This is the driven gear of a right-angle pair in a crawler's wheel drive, 400 a year. It runs greased in a sealed body at 50 rpm, with 9 N m rated and 20 N m peak on its axle.

The datum is the point where the two axes cross. The mating pinion has 14 straight teeth, module 2, 20 degrees, with stub height: 1.6 above and 2.0 below the pitch cone. Its teeth begin 21 mm from the axle's centre line. The ratio is 2:1.

The axle is 12 mm with a 4 mm key. Along it, a shim ends at 5.3 mm from the datum and a sprocket's face begins at 18.8; the gear fills that space. A chain runs beside it from 19.2 mm outward. The housing floor is 31 mm below the axle. Above the axle, the gear's upper part runs beside a sheet-metal fence, whose near face is 18.4 mm from the datum, and under a plate whose edge is 30.1 mm from the axle's centre line; the opening in the fence's own sheet ends 29.8 mm from that line. Below the axle, the head of an M4 cap screw that holds a motor bracket comes to 28.8 mm from it, beside the teeth's outer edge. Backlash is set with the shims.

Twice 14 gives 28 teeth and a 56 mm pitch diameter. With the stub teeth the outside is 57.4 mm, which clears the floor by just over 2 mm, the plate's edge by about 1.4 and the fence's sheet by 1.1. It clears the bracket's screw head by only 0.1, and the screw has 0.25 of play in its hole, so the teeth can strike it. That screw must become a button head, 2.2 mm high instead of 4, which leaves over 0.8. I start the teeth at 21 mm radius, where the pinion's begin, and get a face of about 7.8 mm along the pitch cone. At the peak the tooth force is 20 / 0.0245 = 820 N, roughly 140 MPa at the root. That suits 16MnCr5, turned, tooth-milled, broached for the key, case-hardened and ground on its seats.

The rim's back stops at 17.8 mm, 1.4 clear of the chain but only 0.6 clear of the fence, and whatever the shims move the gear outward comes off that. The 19 mm hub runs on to 18.8, so the sprocket bears on the hub and not on the rim. On the other side the web is dished back to 12.5 mm, while the hub reaches 5.3 to meet its shim.

CAD program (CadQuery, mm):

```python
"""Bevel wheel. It lies with the twin sprocket between two shims; what one gains the other loses, and that sets the backlash."""

import math
import cadquery as cq

SHIM = 0.5
TUB_W = 100
STAND_SIZE = (14, 30)
CENTRE_BEARING = (12, 24, 6)  # 6901
SPROCKET_SEAT = 12
SPROCKET_X = 21
SPROCKET_HUB = 19
BEVEL_M, BEVEL_PINION, BEVEL_WHEEL, BEVEL_STUB, BEVEL_BACKLASH = 2, 14, 28, (0.8, 1), 0.1  # stub teeth: over and under the pitch cone
BEVEL_RIM_X = 20
BEVEL_DISH_Z = 12.5
BEVEL_TOE = 21
MOTOR_X = 2.2


def section(points):
    """Half the section of a turned piece, from (diameter, z) or (diameter, z, chamfer)."""
    corner = [cq.Vector(p[0] / 2, p[1]) for p in points]
    outline = []
    for k, (p, c) in enumerate(zip(points, corner)):
        ways = corner[k - 1] - c, corner[(k + 1) % len(points)] - c
        outline += [c + w.normalized() * p[2] for w in ways] if len(p) > 2 else [c]
    return cq.Workplane("XZ").polyline(outline).close()


def flank(module, teeth, pitch_r, backlash, height=(1, 1.25)):
    """Radius and half angle of a 20 degree involute tooth at its root, foot, middle and tip."""
    base = pitch_r * math.cos(math.radians(20))
    involute = lambda r: math.sqrt(max(r * r / base**2 - 1, 0)) - math.acos(min(base / r, 1))
    half = lambda r: math.degrees(math.pi / 2 / teeth - backlash / 2 / pitch_r + involute(pitch_r) - involute(r))
    root, tip = pitch_r - height[1] * module, pitch_r + height[0] * module
    foot = max(base, root + 0.2 * module)
    return [(r, half(r)) for r in (root, foot, (foot + tip) / 2, tip)]


KEYS = {10: (3, 1.8, 1.4), 12: (4, 2.5, 1.8), 14: (5, 3, 2.3), 17: (5, 3, 2.3)}  # DIN 6885: width, depth in the shaft and in the hub


def hub_keyway(d):
    return cq.Workplane("XY").box(d / 2 + KEYS[d][2], KEYS[d][0], 4 * TUB_W, centered=(False, True, True))


CENTRE_X = STAND_SIZE[0] / 2 - CENTRE_BEARING[2]
MIDDLE_PILOT = (CENTRE_BEARING[0] - 0.02, CENTRE_X, STAND_SIZE[0] / 2)  # slides into its bearing by hand


def bevel_heel(teeth, mate):
    """One side of a tooth gap where it meets the back cone, from root to tip. The cones' apex is the origin, and the gap lies toward +x."""
    cone, reach = math.atan2(teeth, mate), BEVEL_M * math.hypot(teeth, mate) / 2
    back = cq.Plane(
        origin=(0, 0, reach / math.cos(cone)),
        xDir=(math.cos(cone), 0, -math.sin(cone)),
        normal=(math.sin(cone), 0, math.cos(cone)),
    )
    steps = flank(BEVEL_M, teeth / math.cos(cone), reach * math.tan(cone), BEVEL_BACKLASH, BEVEL_STUB)
    side = []
    for r, half in steps:
        angle = math.radians(180 * math.cos(cone) / teeth - half)
        side.append(back.toWorldCoords((r * math.cos(angle), r * math.sin(angle))))
    return side, back.toWorldCoords((steps[0][0], 0)), back.toWorldCoords((steps[-1][0], 0))


def bevel_rim(teeth, mate, back):
    """Section points of a blank: along the tip cone from the toe, and down the back cone to that height."""
    _, root, tip = bevel_heel(teeth, mate)
    toe = tip * (BEVEL_TOE / (tip.x if teeth > mate else tip.z))
    return [(2 * p.x, p.z) for p in (toe, tip, tip + (root - tip) * ((back - tip.z) / (root.z - tip.z)))]


def bevel_gaps(teeth, mate):
    """A tooth points along +x."""
    side, root, tip = bevel_heel(teeth, mate)
    ends = []
    for share in 0.65, 1.1:  # short of the toe, and past the heel
        left = [p * share for p in side]
        right = [cq.Vector(p.x, -p.y, p.z) * share for p in side]
        over = (tip - root) * (share / 4)
        end = (
            cq.Workplane("XY")
            .polyline([right[1], right[0], left[0], left[1]])
            .threePointArc(left[2], left[3])
            .polyline([left[3] + over, right[3] + over, right[3]], includeCurrent=True)
            .threePointArc(right[2], right[1])
            .wire()
        )
        ends.append(end.val())
    gap = cq.Solid.makeLoft(ends, True)
    return cq.Workplane("XY").newObject(
        [gap.rotate(cq.Vector(0, 0, 0), cq.Vector(0, 0, 1), 360 * (k + 0.5) / teeth) for k in range(teeth)]
    )


BEVEL_NOSE, BEVEL_RIM, BEVEL_HUB = [x - MOTOR_X for x in (MIDDLE_PILOT[2] + SHIM, BEVEL_RIM_X, SPROCKET_X)]
WHEEL_RIM = bevel_rim(BEVEL_WHEEL, BEVEL_PINION, BEVEL_RIM)
BEVEL_WHEEL_SECTION = [(SPROCKET_SEAT, BEVEL_NOSE), (SPROCKET_HUB, BEVEL_NOSE, 1.2), (SPROCKET_HUB, BEVEL_DISH_Z), (2 * BEVEL_TOE, BEVEL_DISH_Z), *WHEEL_RIM,
                       (SPROCKET_HUB, BEVEL_RIM), (SPROCKET_HUB, BEVEL_HUB), (SPROCKET_SEAT, BEVEL_HUB, 0.3)]

wheel = (
    section(BEVEL_WHEEL_SECTION)
    .revolve(360, (0, 0, 0), (0, 1, 0))
    .cut(bevel_gaps(BEVEL_WHEEL, BEVEL_PINION))
    .cut(hub_keyway(SPROCKET_SEAT))
)

result = wheel
```
